A sensor tower stands on a machine's deck, with wiring and a circuit board in front of its upright. They need a cover against fingers and dust. Heights are from the deck, distances from the sensor's light beam.

- Upright: 35.6 mm wide, closing the back from 33.5 to 42.5 mm outward. Lugs of the same width have M5 threads on both sides, 14.5 mm outward, at heights 33 and 77.5.
- Detector housing: 35 mm wide, its front 17.5 mm inward of the beam, from 95 to 113 high. A wafer turns above it, so the cover must stay below its top.
- The tower stands in a slot in the deck, 43 mm wide and, at the normal setting, from 21.5 mm inward to 62.5 mm outward. It is slid along this for adjustment, up to 1 mm inward and 19 mm outward, cover included.
- The cover must come off from the wafer's side, with the tower in place.
- Wiped with isopropanol in a cleanroom; loaded only by hand.
- 300 a year.

Three sides need closing, and the upright is the fourth. That makes a U of 1 mm stainless sheet, laser cut and folded over a mandrel, which slides on from the wafer's side.

Inside it is 35.6 mm wide, so its legs lie flat on the lugs and are screwed there, two M5 screws a side through 5.5 mm holes. The detector housing is narrower and stays 0.3 mm clear at sides and front. The legs run back to 42.5 mm, level with the upright's rear face.

The sheet is 101 mm high and starts 0.5 mm above the deck, so it doesn't scrape when it is drawn off over the deck. Its top then lies at 101.5 mm. It overlaps the housing by 6.5 mm, which covers the board's edge, and ends 11.5 mm below the housing's top face. The free upper corners at the back are rounded to 4 mm for the hands.

When the tower is moved, the cover stays over the slot. At the normal setting 2.7 mm stay open to the slot's edge at the front and sides, too narrow for a finger, though fine dust can still pass. With the tower fully out, and its beam clear of the wafer, the front gap is 21.7 mm and admits a finger, so the machine must not be run there.

The model, in CadQuery:

```python
"""Tower cover.

x runs outward from the beam; z = 0 is the sheet's lower edge, 0.5 above the deck.
TOWER_SCREW_ZS and TOWER_COVER_Z count from the machine's underside, 77 below the deck's top.
"""

import cadquery as cq

CLEAR = {2: 2.4, 2.5: 2.9, 3: 3.4, 4: 4.5, 5: 5.5, 8: 9}
SHEET = 1
BEND_R = 1
TOWER_W = 35
DETECTOR_X = -17.5
TOWER_BACK = 42.5
TOWER_SCREW_X, TOWER_SCREW_ZS, TOWER_COVER_Z, TOWER_COVER_H, TOWER_COVER_R = 14.5, (110, 154.5), 77.5, 101, 4
UPRIGHT_W = TOWER_W + 0.6  # the folded cover seats on it and clears the detector's housing
COVER_FRONT, COVER_SIDE = DETECTOR_X - 0.3 - SHEET / 2, (UPRIGHT_W + SHEET) / 2


def block(offset):
    """The space within the sheet's middle line, grown by offset, with its front corners rounded."""
    front, side = COVER_FRONT - offset, COVER_SIDE + offset
    return (
        cq.Workplane("XY", origin=(front, 0, 0))
        .box(TOWER_BACK - front, 2 * side, TOWER_COVER_H, centered=(False, True, False))
        .edges("|Z and <X")
        .fillet(BEND_R + SHEET / 2 + offset)
    )


cover = block(SHEET / 2).cut(block(-SHEET / 2))
cover = cover.faces(">X").edges(">Z").fillet(TOWER_COVER_R)

screws = (
    cq.Workplane("XZ")
    .pushPoints([(TOWER_SCREW_X, z - TOWER_COVER_Z) for z in TOWER_SCREW_ZS])
    .circle(CLEAR[5] / 2)
    .extrude(TOWER_W, both=True)
)

result = cover.cut(screws)
```
